Please design the shaft of a 4,000 rpm servo motor. Datum: the motor's mounting face, z to the rear.
- Customer's end: plain, 24 j6, z -50 to 0.
- Lip seal for 30 mm, z 1 to 8.
- Front bearing, 30 mm bore, z 11 to 24; it holds the shaft both ways.
- Flywheel, 37 mm bore, z 31.5 to 48.5, fitted from the front without a key.
- Three magnet cores, 32 H7 bore, z 62 to 137, fitted from the rear and glued. Each has a 5 x 5 x 22 key at its middle, at -130°, 0° and 130° from vertical.
- Balance ring, 26 mm bore, z 137 to 143.
- Rear bearing, 20 mm bore, z 145 to 159.
- Encoder: 1:3 taper, 8 mm at its mouth, 7.5 mm deep, with an M4 thread beyond, in the end at z 166.

Loads: 649 N sideways at z -25, 25.6 N m, and 500 N endwise. 3,000 a year.

Parts arrive from both ends, so the diameters rise in steps to a 42 mm collar between flywheel and cores. The flywheel and the first core seat against it.

C45 bar is turned, then ground at the seats; the seal's track needs hardening. Strength isn't critical: at the root of the 24 mm end, 649 N x 25 mm gives 12 MPa of bending, and peak torque 9.4 MPa of shear.

Seats are sized for their fits. The flywheel's is 0.03 mm over its bore, the balance ring's 0.02 and the bearings' 0.01. The cores' is 0.03 mm under, which leaves room for glue. The seal's track is 29.9 mm, so the front bearing slips over it.

A 35 mm shoulder behind the front bearing and a circlip groove before it hold its inner ring both ways. Three keyseats 3 mm deep set each core's angle. The tail is 16 mm across and holds the encoder's taper and M4 thread.

CAD program (FreeCAD, mm):

```python
"""Shaft."""

import math

import FreeCAD as App
import Part
from FreeCAD import Vector

TAP_DRILL = {3: 2.5, 4: 3.3, 5: 4.2}
DRILL_PAST = 2.5  # full drill diameter beyond each thread
FRONT_BEARING, FRONT_BEARING_AT = (30, 55, 13), 11  # 6006
REAR_BEARING, REAR_BEARING_AT = (20, 47, 14), 145  # 6204
FRONT_BEARING_END = FRONT_BEARING_AT + FRONT_BEARING[2]
CLIP_GROOVE_D = 28.6
CLIP_GROOVE_W = 1.6
WAVE_AT = REAR_BEARING_AT + REAR_BEARING[2]
SLOTS, SHEETS, SHEET_T = 12, 150, 0.5
STACK_AT, STACK_L = 62, SHEETS * SHEET_T
STACK_END = STACK_AT + STACK_L
SHAFT_D, SHAFT_OUT = 24, 50  # IEC 60072, plain, with its shoulder in the mounting face
TRACK_D = FRONT_BEARING[0] - 0.1  # shoulder and seal track, 30 h11: the bearing slips over it
SHOULDER_D, WHEEL_SEAT_D, COLLAR_D, SEAT_D, RING_SEAT_D, TAIL_D, SHAFT_END = 35, 37, 42, 32, 26, 16, 166
SHAFT_CHAMFER, CENTRE_DEPTH = 0.4, 4.5
WHEEL_PRESS, RING_PRESS, BEARING_PRESS, CORE_PLAY = 0.03, 0.02, 0.01, 0.03
ROTOR_KEY, ROTOR_KEY_L = 5, 22  # DIN 6885 A; one drives each core and sets its angle
KEYSEAT_FLOOR = SEAT_D / 2 - 3
TAPER_D, TAPER_L, TAIL_THREAD = 8, 7.5, 16  # the encoder's 1:3 taper and M4 thread
TAPER_END_D = TAPER_D - TAPER_L / 3
WHEEL_L = 17
WHEEL_AT = 31.5
POLES, ROWS = 8, 3
POLE_PITCH = 360 / POLES
SKEW = 360 / math.lcm(SLOTS, POLES) / ROWS  # from row to row, a third of the cogging's period
ROW_ANGLES = [(row - 1) * (3 * POLE_PITCH - SKEW) for row in range(ROWS)]  # the keys stand three poles apart, and balance each other
CORE_L = STACK_L / ROWS


def slope(length, angle):
    return length * math.tan(math.radians(angle))


def section(corners):
    """A half section (radius, z) to revolve about Z."""
    points = [Vector(r, 0, z) for r, z in corners]
    return Part.Face(Part.makePolygon(points + points[:1]))


def ring(outside, bore, z, height):
    at = Vector(0, 0, z)
    return Part.makeCylinder(outside / 2, height, at).cut(Part.makeCylinder(bore / 2, height, at))


def tapped_hole(size, depth):
    """A blind thread down from z = 0, with its tap drill's end and point."""
    r, floor = TAP_DRILL[size] / 2, -depth - DRILL_PAST
    profile = section([(0, 0), (size / 2, 0), (size / 2, -depth), (r, -depth), (r, floor), (0, floor - slope(r, 20))])
    return profile.revolve(Vector(0, 0, 0), Vector(0, 0, 1), 360)


def keyseat(angle, z):
    """A round-ended pocket, from its floor outwards."""
    x, y, half = KEYSEAT_FLOOR, ROTOR_KEY / 2, ROTOR_KEY_L / 2
    straight = half - y
    a, b = Vector(x, -y, -straight), Vector(x, y, -straight)
    c, d = Vector(x, y, straight), Vector(x, -y, straight)
    wire = Part.Wire([
        Part.Arc(a, Vector(x, 0, -half), b).toShape(),
        Part.LineSegment(b, c).toShape(),
        Part.Arc(c, Vector(x, 0, half), d).toShape(),
        Part.LineSegment(d, a).toShape(),
    ])
    pocket = Part.Face(wire).extrude(Vector(ROTOR_KEY, 0, 0))
    pocket.rotate(Vector(0, 0, 0), Vector(0, 0, 1), 90 + angle)
    pocket.translate(Vector(0, 0, z))
    return pocket


KEYS_AT = [STACK_AT + (row + 0.5) * CORE_L for row in range(ROWS)]
KEYSEATS = [keyseat(a, z) for a, z in zip(ROW_ANGLES, KEYS_AT)]


def shaft_steps():
    """(diameter, from, to) along the axis; the steps rise to the collar from both ends."""
    sizes = [SHAFT_D, TRACK_D, FRONT_BEARING[0] + BEARING_PRESS, SHOULDER_D, WHEEL_SEAT_D + WHEEL_PRESS, COLLAR_D,
             SEAT_D - CORE_PLAY, RING_SEAT_D + RING_PRESS, REAR_BEARING[0] + BEARING_PRESS, TAIL_D]
    ends = [-SHAFT_OUT, 0, FRONT_BEARING_AT - 1, FRONT_BEARING_END, WHEEL_AT - 1, WHEEL_AT + WHEEL_L, STACK_AT, STACK_END - 1,
            REAR_BEARING_AT, WAVE_AT + 1, SHAFT_END]
    return list(zip(sizes, ends, ends[1:]))


corners, c = [(0, CENTRE_DEPTH - SHAFT_OUT), (slope(CENTRE_DEPTH, 30), -SHAFT_OUT)], SHAFT_CHAMFER
for d, start, end in shaft_steps():
    corners += [(d / 2 - c, start), (d / 2, start + c)] if start < STACK_AT else [(d / 2, start)]
    corners += [(d / 2, end - c), (d / 2 - c, end)] if end >= STACK_AT else [(d / 2, end)]
corners += [(TAPER_D / 2, SHAFT_END), (TAPER_END_D / 2, SHAFT_END - TAPER_L), (0, SHAFT_END - TAPER_L)]

shaft = section(corners).revolve(Vector(0, 0, 0), Vector(0, 0, 1), 360)
shaft = shaft.cut(ring(SHOULDER_D, CLIP_GROOVE_D, FRONT_BEARING_AT - CLIP_GROOVE_W, CLIP_GROOVE_W))
shaft = shaft.cut(tapped_hole(4, TAIL_THREAD).translated(Vector(0, 0, SHAFT_END)))
for pocket in KEYSEATS:
    shaft = shaft.cut(pocket)

result = shaft
Part.show(result)
```
